We need one gear for the wet drive of a pool robot. It takes the drive from an idler and passes it to ring teeth inside the front wheel, turning at about 111 rpm both ways.

Datum is its own axis, at the chassis side of the idler's teeth. All gears have module 1.5 and a 20° pressure angle. The idler has 39 teeth, 0 to 7 mm out; its axis is 40.3 mm behind and 11.9 above. The ring has 53 teeth, 8 to 16 mm out; its axis is 26.7 mm ahead and 3.9 above. The wheel's web closes the space at 16 mm.

The gear runs on a fixed steel sleeve, 14 mm across, from -0.3 to 14.7 mm. Teeth carry 80 N in running and about 140 N at the motor's current limit. There is no grease, only pool water with some grit. 40,000 a year.

The centre distances settle the tooth count: 42 mm to the idler and 27 mm to the ring both give 17 teeth.

Idler and ring lie side by side, so one set of teeth, 14.9 mm long, meets both. That leaves 1.1 mm to the wheel's web, which keeps the gear on its sleeve without a clip. The ring gets 6.9 mm of face, or about 12 N per mm in running.

Along the pitch circle, the two tooth loads nearly oppose each other but lie 8 mm apart, so they try to tip the gear with 80 x 8 = 640 N mm. The bore therefore runs the full length. It is 14.3 mm, with play for water and fine grit, and leaves 3.7 mm of wall under the teeth.

Acetal slides on steel without grease and moulds to accurate teeth. Roots have a 0.55 mm radius against cracks. The mould parts half way along the teeth.

The part in CadQuery (millimetres):

```python
"""Wheel pinion. ."""

import math
import cadquery as cq

WHEEL_X = 109.5  # inboard edge of every wheel
WEB_AT = 8
MODULE, BACKLASH = 1.5, 0.3
TOOTH_ROOT = 0.55  # radius at the foot of every tooth
PINION_TEETH = 17
GEAR_X = 101.5
PINION_SLEEVE = (12, 14, 15)


def polar(r, angle):
    return (r * math.cos(math.radians(angle)), r * math.sin(math.radians(angle)))


def gear(count, length, tip=1.0, root=1.25, backlash=BACKLASH):
    """An involute gear, 20 degrees, with a tooth on its x axis."""
    pitch = MODULE * count / 2
    base, outer, inner = pitch * math.cos(math.radians(20)), pitch + tip * MODULE, pitch - root * MODULE
    involute = lambda r: math.tan(math.acos(min(base / r, 1))) - math.acos(min(base / r, 1))
    half = lambda r: math.degrees((math.pi * MODULE - backlash) / 4 / pitch + involute(pitch) - involute(r))
    middle = (base + outer) / 2
    outline = cq.Workplane("XY").moveTo(*polar(inner, half(base) - 360 / count))
    for k in range(count):
        a = 360 * k / count
        outline = (
            outline.lineTo(*polar(inner, a - half(base)))
            .lineTo(*polar(base, a - half(base)))
            .threePointArc(polar(middle, a - half(middle)), polar(outer, a - half(outer)))
            .lineTo(*polar(outer, a + half(outer)))
            .threePointArc(polar(middle, a + half(middle)), polar(base, a + half(base)))
            .lineTo(*polar(inner, a + half(base)))
        )
    return (
        outline.close()
        .extrude(length)
        .edges("|Z")
        .filter(lambda e: math.hypot(e.Center().x, e.Center().y) < inner + 0.01)
        .fillet(TOOTH_ROOT)
    )


WHEEL_PINION_L = WHEEL_X + WEB_AT - GEAR_X - 1.1

result = (
    gear(PINION_TEETH, WHEEL_PINION_L)
    .faces(">Z")
    .workplane(origin=(0, 0, 0))
    .hole(PINION_SLEEVE[1] + 0.3)
    .faces("<Z")
    .edges(cq.selectors.NearestToPointSelector((0, 0, 0)))
    .chamfer(0.5)
)
```
